Design the rotor shaft of a servo motor that runs at 5000 rpm and reverses hard. All depths run rearward from the motor's mounting face.

- Output: plain, 16 h6, ending at -35 mm, with at least 25 mm usable. A pushed-on hub must stop before a fixed boss that ends at -7. A 20 mm lip seal may run at -7 to -2.
- Bearings: 20 mm bore from 4 to 16, and 15 mm bore from 77.5 to 86.5. The rear one locates the rotor.
- Core: 22 H7 bore, from 24 to 69, with a tab 3.9 wide and 1.2 high; a 3 mm ring of 21.99 mm bore at each end. All go on from the rear.
- Encoder hub: 8 mm bore, bears on the end at 96.5, held by an M3 screw. Its 2 mm pin, at 94.5, reaches within 3 mm of the axis and must line up with the core's tab.
- Loads: 7.1 N m reversing, 392 N radially at -21.25, 147 N inward.
- 12,000 a year.

C45 bar is turned, and the output end and seats are ground between centres. At the rear, a plain M3 hole would offer the centre only the edge of its thread, so its mouth has a 60-degree countersink, 4 mm wide. That stays 0.8 mm clear of the stub's keyway and leaves over 5 mm of full thread. Stress is low: 7.1 N m gives 9 MPa in the 16 mm end, and bending at the front bearing is 392 x 31.25/785 = 16 MPa. Stiffness and fits set the sizes.

A 20 mm step begins at -7.5, so a hub stops 0.5 mm clear of the boss, and the same step carries the seal and front bearing. At 5000 rpm the seal's lip runs at 5.2 m/s, which asks for a track of 55 HRC; plain C45 bar stays under 30 HRC, and the lip would wear a groove in it. So the step is induction hardened to 55 HRC from -7 to -2, before grinding, with at least 0.3 mm of hard depth left after it. A 25 mm collar from 16 to 21 separates that bearing from the core. The core seat is r6, 22.028 to 22.041 mm, so its grip carries reversing torque without play.

Both bearing seats are k5. The rear ring has a shoulder only in front, so its grip must resist an outward pull. Reliefs 0.25 mm deep let the wheel run out at the shoulders.

The 4 mm keyway opens over the 19 mm neck, so the tab slides in. The stub's 2.05 mm keyway lies in line with it.

The model, in build123d:

```python
"""Shaft."""

import math
from functools import cache
from build123d import *

BOSS_H = 7
EDGE = 0.3
LEAD_IN = 0.5
METRIC = {2.5: (0.45, 2.05, 2.9), 3: (0.5, 2.5, 3.4), 4: (0.7, 3.3, 4.5)}
SHAFT_TAPPED = (6.5, 8)
FRONT_BEARING, FRONT_BEARING_AT = (20, 42, 12), 4
REAR_BEARING, REAR_BEARING_AT = (15, 32, 9), 77.5
STACK = 45
STACK_AT = 24
STACK_END = STACK_AT + STACK
SHAFT_D, SHAFT_L, TIP_CHAMFER, CENTRE_D = 16, 35, 0.8, 2.8  # plain shaft end 16 h6
SHOULDER_AT = -BOSS_H - 0.5  # a hub that is pushed home runs clear of the seal boss
COLLAR_D, CORE_BORE, CORE_FIT, NECK_D, BEARING_FIT = 25, 22, 0.04, 19, 0.005  # core seat r6, bearing seats k5
KEYWAY_W = 4
KEYWAY_FLOOR = 9.6
KEYWAY_AT = STACK_AT - 0.5
STUB_D, STUB_END_AT, STUB_PLAY = 8, 96.5, 0.01
STUB_CENTRE_D = 4  # the mouth of the M3 hole is the rear centre for grinding
STUB_KEYWAY_W, STUB_KEYWAY_FLOOR, STUB_KEYWAY_AT = 2.05, 2.8, 94  # in line with the core's keyway: it clocks the code disc to the magnets
SHOULDER_R, RELIEF_W, RELIEF_DEPTH = 0.4, 1, 0.25
BALANCE_T = 3


def slope(angle):
    return math.tan(math.radians(angle))


def half_section(points, radii=None):
    """A closed outline of (radius, z) to revolve about z; radii rounds the corners that it lists by number."""
    with BuildSketch() as outline:
        with BuildLine():
            Polyline(*points, close=True)
        make_face()
        for index, radius in (radii or {}).items():
            fillet(outline.vertices().sort_by_distance((*points[index], 0))[0], radius)
    return Plane.XZ * outline.sketch


def drilled(d, depth):
    """Half section of a blind hole along -z, with the drill's point."""
    return [(d / 2, -depth), (0, -depth - d / 2 / slope(59))]


@cache
def tapped_hole(size, depths):
    thread, depth = depths
    core = METRIC[size][1]
    with BuildPart() as hole:
        revolve(half_section([(0, 0), (size / 2, 0), (size / 2, -thread), (core / 2, -thread), *drilled(core, depth)]), Axis.Z)
    return hole.part


def shaft_steps():
    """(diameter, from, to) of each step; z = 0 lies in the mounting face."""
    front, core, rear = FRONT_BEARING_AT + FRONT_BEARING[2], STACK_AT - BALANCE_T, REAR_BEARING_AT + REAR_BEARING[2] + 1
    ends = [-SHAFT_L, SHOULDER_AT, front, core, STACK_END + BALANCE_T + 1, REAR_BEARING_AT, rear, STUB_END_AT]
    sizes = [SHAFT_D - 0.005, FRONT_BEARING[0] + BEARING_FIT, COLLAR_D, CORE_BORE + CORE_FIT, NECK_D, REAR_BEARING[0] + BEARING_FIT, STUB_D - STUB_PLAY]
    return list(zip(sizes, ends, ends[1:]))


def shaft_reliefs():
    """(root diameter, from, to) of the groove beside each ground shoulder."""
    _, front, _, core, _, rear, _ = shaft_steps()
    return [(d - 2 * RELIEF_DEPTH, start, start + RELIEF_W) for d, start in ((front[0], front[2] - RELIEF_W), core[:2], rear[:2])]


def shaft_profile(steps):
    """From the front end to the rear one, with a lead-in on each step."""
    points, collar = [], STACK_AT - BALANCE_T
    for d, start, end in steps:
        r, edge = d / 2, EDGE if points else TIP_CHAMFER
        points += [(r - edge, start), (r, start + edge)] if start < collar else [(r, start)]
        points += [(r, end - LEAD_IN), (r - LEAD_IN, end)] if end >= collar else [(r, end)]
    return points


# The seal's track, from -7 to -2, is induction hardened to 55 HRC before grinding
with BuildPart() as shaft:
    centre = [(0, -SHAFT_L + CENTRE_D / 2 / slope(30)), (CENTRE_D / 2, -SHAFT_L)]
    revolve(half_section([*centre, *shaft_profile(shaft_steps()), (0, STUB_END_AT)], {4: SHOULDER_R}), Axis.Z)
    for root, start, end in shaft_reliefs():
        revolve(half_section([(root / 2, start), (COLLAR_D, start), (COLLAR_D, end), (root / 2, end)]), Axis.Z, mode=Mode.SUBTRACT)
    for wide, floor, start, end in ((KEYWAY_W, KEYWAY_FLOOR, KEYWAY_AT, REAR_BEARING_AT), (STUB_KEYWAY_W, STUB_KEYWAY_FLOOR, STUB_KEYWAY_AT, STUB_END_AT)):
        with BuildSketch(Plane.YZ.offset(floor)):
            SlotCenterPoint((0, (start + end) / 2), (0, start), wide)
        extrude(amount=wide, mode=Mode.SUBTRACT)
    with Locations((0, 0, STUB_END_AT)):
        add(tapped_hole(3, SHAFT_TAPPED), mode=Mode.SUBTRACT)
    revolve(half_section([(0, STUB_END_AT - STUB_CENTRE_D / 2 / slope(30)), (STUB_CENTRE_D / 2, STUB_END_AT), (0, STUB_END_AT)]), Axis.Z, mode=Mode.SUBTRACT)

result = shaft.part
```
